This gear drives the wheel axle of a cleaning robot, at 56 rpm with 1.9 N m in normal work and 4.5 N m at peak, inside a closed, greased case. It meshes with an idler of 44 teeth, module 1, 20 degree pressure angle and 8 mm width, whose axis is 49 mm away, and sits on a 12 mm stainless axle that has a flat 5.02 mm from its centre. The case leaves a radius of 28.8 mm and a length of 12.5 mm round it; 4,000 gears are needed a year.

A centre distance of 49 mm with 44 teeth on the idler leaves 54 teeth here. The tip radius is 28 mm, 0.8 mm clear of the case.

At peak the teeth carry 4.5 / 0.027 = 167 N. Over the idler's full width of 8 mm, with a form factor of 0.42, that is about 50 MPa at the root, which sintered steel bears easily.

Pressing and sintering forms the teeth and the flatted bore in one stroke; a cut gear would need its bore broached as well. The gear is therefore a plain disc without a hub, so the powder packs evenly.

The bore is 11.97 mm, a press fit on the axle, and its flat carries the torque. The teeth are thinned by 0.1 mm for backlash.

CAD program (CadQuery, mm):

```python
"""Wheel gear."""

import math
import cadquery as cq

MODULE = 1
GEAR = 54
GEAR_WIDTH = 8
GEAR_FLAT = 5


def gear_outline(teeth, backlash=0.1):
    """Involute teeth of 20 degrees; one points along x."""
    pitch = MODULE * teeth / 2
    base, tip, root = pitch * math.cos(math.radians(20)), pitch + MODULE, pitch - 1.25 * MODULE

    def half(r):
        pressure = math.acos(base / max(r, base))
        return (math.pi * MODULE / 2 - backlash) / (2 * pitch) + math.tan(math.radians(20)) - math.radians(20) - math.tan(pressure) + pressure

    def point(r, angle):
        return (r * math.cos(angle), r * math.sin(angle))

    step = 2 * math.pi / teeth
    outline = cq.Workplane("XY").moveTo(*point(root, -half(root)))
    for k in range(teeth):
        a = k * step
        outline = (
            outline
            .threePointArc(point(pitch, a - half(pitch)), point(tip, a - half(tip)))
            .lineTo(*point(tip, a + half(tip)))
            .threePointArc(point(pitch, a + half(pitch)), point(root, a + half(root)))
            .lineTo(*point(root, a + step - half(root)))
        )
    return outline.close()


def flatted(d, flat):
    """A round with one flat, which faces +y."""
    reach = math.sqrt(d * d / 4 - flat * flat)
    return cq.Workplane("XY").moveTo(-reach, flat).threePointArc((0, -d / 2), (reach, flat)).close()


teeth = GEAR
bore = flatted(11.97, GEAR_FLAT).extrude(GEAR_WIDTH)

wheel = gear_outline(teeth).extrude(GEAR_WIDTH).cut(bore)

result = wheel
```
